The resolver and its wiring at the back of a servo motor need a lid that keeps out dust and splashes (IP64) and comes off for repair. The datum is the housing's rear face and the shaft axis.

- Housing face: 190 square, its corners on a 245 circle, with hollows outside a radius of 86.5. Between them a solid web, 24 wide, runs out along each diagonal.
- M6 threads, 14 deep, on a 224 circle at 45°.
- Two 4 mm dowels stand 6 proud at (89.5, -24) and (-89.5, 24), x to the right and y up as seen from the drive end.
- Inside, a round carrier is 164 across, with four ears 14 wide that reach a radius of 97. Screw heads on it stand up to 11.4 behind the face.
- A rubber seal, 1.5 thick and 3 wide, is to be squeezed by a fifth.
- Free room behind the face: 46.
- 1,200 a year, with modest tooling.

The inside follows a disc with four ears, which would be slow to mill from plate 1,200 times a year. A gravity die gives that shape in A356 for modest tooling; only the joint face, rebate and holes are machined.

The cover is 16 mm thick with a hollow 12.5 deep, which clears the tallest screw by 1.1 mm and leaves a 3.5 mm back wall. The hollow is 1.5 mm larger than the carrier all round at its mouth.

A rebate 3 wide and 1.2 deep runs round it, inside the housing's hollows; round the ears it is 23 mm across and stays on the 24 mm webs, with 0.5 mm to spare each side. It squeezes the 1.5 mm rubber by 20% while metal meets metal. M6 heads sink into 6.5 mm counterbores. The dowel holes are 4.2 mm, so the cover drops on easily. The sides have 1° of draft.

CAD program (build123d, mm):

```python
"""Rear cover. z points to the drive end and y up, so the cover lies below z = 0, the housing's rear face."""

from math import cos, radians, sin, tan
from build123d import *

FRAME = 190
CORNER_D = 245
DIAGONALS = (45, 135, 225, 315)
DRAFT = 3
GASKET_ROOM = 1.2
GASKET_W = 3
DOWEL_D, DOWEL_L, DOWEL_AT = 4, 12, (89.5, 24)
DOWEL_FREE = DOWEL_D + 0.2
THREADS = {2.5: (0.45, 2.05, 2.9), 3: (0.5, 2.5, 3.4), 4: (0.7, 3.3, 4.5), 5: (0.8, 4.2, 5.5), 6: (1, 5, 6.6), 12: (1.75, 10.2, 13.5)}
MOUTH = 0.3  # chamfer of the dowel holes
REAR_TAP = (6, 14, 18)
CARRIER_PCD = 180
COVER_T, COVER_EDGE, COVER_DRAFT = 16, 2.5, 1
COVER_WALL, COVER_ROOM_D, COVER_EAR_W = 3.5, 167, 17
COVER_PCD, COVER_SINK = 224, (11, 6.5)


def polar(r, angle):
    return r * cos(radians(angle)), r * sin(radians(angle))


def on_circle(pcd, angles=DIAGONALS):
    return [polar(pcd / 2, a) for a in angles]


def drill_point(d):
    return d / 2 / tan(radians(59))


DOWELS = [(DOWEL_AT[0], -DOWEL_AT[1]), (-DOWEL_AT[0], DOWEL_AT[1])]  # the rear cover's
DOWEL_HOLE_L = DOWEL_L / 2 + 1


def half_section(*points):
    """The half section of a round piece, from its corners as (diameter, z)."""
    with BuildSketch(Plane.XZ) as section:
        Polygon(*[(d / 2, z) for d, z in points], align=None)
    return section.sketch


def drilled_hole(d, depth):
    """A blind hole from z = 0 downward, with its chamfer and the drill's point."""
    with BuildPart() as hole:
        revolve(half_section((0, 0), (d + 2 * MOUTH, 0), (d, -MOUTH), (d, -depth), (0, -depth - drill_point(d))))
    return hole.part


def from_behind(points, z):
    """Places for holes that are drilled from the rear."""
    return [Location((x, y, z), (180, 0, 0)) for x, y in points]


def frame_outline():
    with BuildSketch() as outline:
        Rectangle(FRAME, FRAME)
        Circle(CORNER_D / 2, mode=Mode.INTERSECT)
    return outline.sketch


def eared_disc(d, ear_w, edge):
    """A disc with four round ears at the carrier's screws."""
    with BuildSketch() as disc:
        Circle(d / 2)
        for angle in DIAGONALS[:2]:
            SlotCenterToCenter(CARRIER_PCD, ear_w, rotation=angle)
        fillet([v for v in disc.vertices() if abs(Vector(v).length - d / 2) < 0.01], edge)
    return disc.sketch


def cover_room(wider=0.0):
    """The outline of the cover's hollow; wider, of the gasket round it, which runs inside the housing's hollows."""
    return eared_disc(COVER_ROOM_D + 2 * wider, COVER_EAR_W + 2 * wider, 4 - wider)


def cover_body(stock=0.0):
    """The cover as cast: z = 0 is its joint face, which takes the stock."""
    outline, room = frame_outline(), cover_room()
    with BuildPart() as hollow:
        extrude(room, COVER_WALL - COVER_T, taper=DRAFT)
        fillet(hollow.edges().group_by(Axis.Z)[0], 2)
        if stock:
            extrude(room, stock, taper=-DRAFT)
    with BuildPart() as cover:
        extrude(outline, -COVER_T, taper=COVER_DRAFT)
        fillet(cover.edges().group_by(Axis.Z)[0], COVER_EDGE)
        if stock:
            extrude(outline, stock, taper=-COVER_DRAFT)
        add(hollow.part, mode=Mode.SUBTRACT)
    return cover.part


body, rebate, dowel = cover_body(), cover_room(GASKET_W), drilled_hole(DOWEL_FREE, DOWEL_HOLE_L)
with BuildPart() as cover:
    add(body)
    extrude(rebate, -GASKET_ROOM, mode=Mode.SUBTRACT)
    with Locations(*from_behind(on_circle(COVER_PCD), -COVER_T)):
        CounterBoreHole(THREADS[REAR_TAP[0]][2] / 2, COVER_SINK[0] / 2, COVER_SINK[1])
    with Locations(*DOWELS):
        add(dowel, mode=Mode.SUBTRACT)

result = cover.part
```
